This piece joins four motor holders, a cell and a canopy into one palm-sized quadcopter, and carries its circuits; 200,000 are needed a year. From the middle of the rotors, the holders stand 17.5 mm fore or aft and 17.5 mm to each side. Each is 7.3 mm across, with a 1 mm key centred 3.55 mm toward the nose, and grips a 1 mm thickness. The canopy bears on a tip 13.6 mm ahead, its skirts drop 8.1 mm to each side, and its hooks need aft-facing edges about 9 mm ahead and 5 mm aft. A switch has two 0.75 mm pegs 3 mm apart, 14.2 mm aft; a socket has two 0.32 mm square pins 1.25 mm apart, centred 10.7 mm aft and 1.9 mm right. Motor leads are 0.4 mm thick, cell leads 0.8 mm, and the aerial, a wire soldered in near the nose, 0.5 mm. Each rotor lifts 0.07 N, and a 1 m fall puts 0.05 J into the structure between holders and middle.

Circuits and structure share one sheet of 1 mm FR4, which is stiff enough to be the frame and saves a second piece. It is etched, loaded in a panel and routed out, so inside corners have a 0.5 mm radius.

The deck is 16 mm wide, which lets the canopy's skirts pass. Two arms, each 1.7 mm wide, run to every loop. Thrust stresses them by only about 2 MPa; the fall could bring some 370 MPa if all eight shared it evenly, and twice that on a single loop's two arms. FR4 breaks at about 400 MPa in bending, so an even landing leaves hardly any margin, and one on a single loop snaps its arms if they take all the energy. Falls onto one holder have to be tested before the board is released; arms that snap must be widened, by this sum to over 5.8 mm, on the sides away from the canopy's hooks, and the canopy's nose skirt notched to clear them.

The loops' 7.36 mm holes give the holders 0.03 mm of clearance all round, and 1.2 mm keyways stop them turning. At the keyway 0.95 mm of board is left. Side tabs provide the rear edges for the canopy's hooks and hold two 1.1 mm tooling holes. Motor leads, socket pins and the aerial's bare core get 0.5 mm eyes, the thicker cell leads 0.9 mm, and the switch's pegs 0.85 mm holes.

The part in CadQuery (millimetres):

```python
"""Frame board."""

import math
import cadquery as cq

ROTOR_PITCH = 35
ARM = ROTOR_PITCH / 2
BOARD_T = 1
ROTORS = {
    "front left": (-ARM, -ARM, 1, -54),
    "front right": (-ARM, ARM, -1, -52),
    "rear right": (ARM, ARM, 1, -57),
    "rear left": (ARM, -ARM, -1, -52),
}
HOLDER_D = 7.3
KEY_ANGLE = 180
KEY_AT = 3.55
LOOP_W, LOOP_BORE, LOOP_CORNER, LOOP_ROUND = 10.2, HOLDER_D + 0.06, 3, 4.5
KEYWAY_D = 1.2
STRUT_W = 1.7
BOARD_FILLET, BOARD_CORNER = 0.5, 0.7
DECK_NOSE = -13.6  # the canopy's nose skirt bears on it, which keeps the catches under the board
DECK = [(DECK_NOSE, 0), (-12.8, 3), (-10.8, 6.1), (-9.3, 8), (7, 8), (10.6, 7.2), (13.4, 4.9), (16.1, 4.5), (16.1, 0)]
SIDE_TAB = [(-3.3, 7.5), (-3.3, 11.5), (4.7, 11.5), (4.7, 9.3), (6.5, 7.5)]
WAIST_R = 4
STRUTS = {
    "front outer": [(-ARM, 21.75), (-12.4, 21.75), (-1.5, 10)],
    "front inner": [(-14.6, 14.4), (-9.1, 6.9)],
    "rear outer": [(2.2, 10), (14.2, 20.7)],
    "rear inner": [(11.5, 5.5), (16, 7.1), (19, 13.6)],
}
TOOLING_HOLE, TOOLING_D = (2.8, 10.3), 1.1
FRONT_EYES = [(-14.1, 21.6), (-12.8, 21.6)]
REAR_EYES = [(13.1, 19.8), (12.1, 18.9)]
CELL_EYES = [(9.8, -5.4), (11.8, -3.8)]
AERIAL_EYE = (-11.2, 3.6)
EYE_D, CELL_EYE_D = 0.5, 0.9
SWITCH_X = 14.2
PEG_PITCH = 3
PEG_HOLE = 0.85
SOCKET_X, SOCKET_Y = 10.7, 1.9
SOCKET_PITCH = 1.25


def both_sides(half):
    """A closed outline from its right half, which starts and ends on the centre line."""
    return [*half, *[(x, -y) for x, y in half[-2:0:-1]]]


def polar(radius, angle):
    return radius * math.cos(math.radians(angle)), radius * math.sin(math.radians(angle))


def strip_sides(path, widths):
    """The two edges of a strip along a path, mitred at its knees."""
    ways = [(cq.Vector(b) - cq.Vector(a)).normalized() for a, b in zip(path, path[1:])]
    left, right = [], []
    for point, before, after, width in zip(path, [ways[0], *ways], [*ways, ways[-1]], widths):
        way = (before + after).normalized()
        across = cq.Vector(-way.y, way.x) * (width / 2 / way.dot(after))
        left.append(cq.Vector(point) + across)
        right.append(cq.Vector(point) - across)
    return left, right


def motor_eyes(rotor):
    """Where a motor's plus and minus leads are soldered."""
    x, y, *_ = ROTORS[rotor]
    return [(u, math.copysign(v, y)) for u, v in (FRONT_EYES if x < 0 else REAR_EYES)]


SOCKET_EYES = [(SOCKET_X, SOCKET_Y + side * SOCKET_PITCH / 2) for side in (-1, 1)]
SWITCH_PEGS = [(SWITCH_X, side * PEG_PITCH / 2) for side in (-1, 1)]


def slab(points):
    """A plate with its top face on the XY plane."""
    return cq.Workplane("XY").polyline(points).close().extrude(-BOARD_T)


def offset_face(face, amount):
    """Grow a face, or shrink it if the amount is negative, at its outline and its openings."""
    outer = face.outerWire().offset2D(amount)[0]
    inner = [wire for opening in face.innerWires() for wire in opening.offset2D(-amount)]
    return cq.Face.makeFromWires(outer, inner)


def board_outline():
    loop = (
        cq.Workplane("XY")
        .moveTo(ARM, ARM)
        .rect(LOOP_W, LOOP_W)
        .extrude(-BOARD_T)
        .edges("|Z and (<X or <Y)")
        .fillet(LOOP_ROUND)
        .edges("|Z and >X and >Y")
        .fillet(LOOP_CORNER)  # the outer corner is rounded less, which leaves room for a lamp
    )
    side = slab(SIDE_TAB)
    for path in STRUTS.values():
        left, right = strip_sides(path, [STRUT_W] * len(path))
        side = side.union(slab(left + right[::-1]))
    side = side.union(loop).union(loop.mirror("YZ"))
    side = (
        side.edges("|Z")
        .filter(lambda e: abs(e.Center().y - SIDE_TAB[1][1]) < 1e-6 and SIDE_TAB[1][0] < e.Center().x < 3)
        .fillet(WAIST_R)
    )
    plan = slab(both_sides(DECK)).union(side).union(side.mirror("XZ"))

    # the router's radius in every inside corner, and round outside corners
    face = plan.faces(">Z").val()
    for amount in (BOARD_FILLET, -BOARD_FILLET - BOARD_CORNER, BOARD_CORNER):
        face = offset_face(face, amount)
    return face


rotor_centres = [(x, y) for x, y, *_ in ROTORS.values()]
key_x, key_y = polar(KEY_AT, KEY_ANGLE)

board = cq.Workplane(obj=cq.Solid.extrudeLinear(board_outline(), cq.Vector(0, 0, BOARD_T)))
board = (
    board.pushPoints(rotor_centres)
    .circle(LOOP_BORE / 2)
    .cutThruAll()
    .pushPoints([(x + key_x, y + key_y) for x, y in rotor_centres])
    .circle(KEYWAY_D / 2)
    .cutThruAll()
    .pushPoints([TOOLING_HOLE, (TOOLING_HOLE[0], -TOOLING_HOLE[1])])
    .circle(TOOLING_D / 2)
    .cutThruAll()
    .pushPoints([*[eye for rotor in ROTORS for eye in motor_eyes(rotor)], *SOCKET_EYES, AERIAL_EYE])
    .circle(EYE_D / 2)
    .cutThruAll()
    .pushPoints(CELL_EYES)
    .circle(CELL_EYE_D / 2)
    .cutThruAll()
    .pushPoints(SWITCH_PEGS)
    .circle(PEG_HOLE / 2)
    .cutThruAll()
)

result = board
```
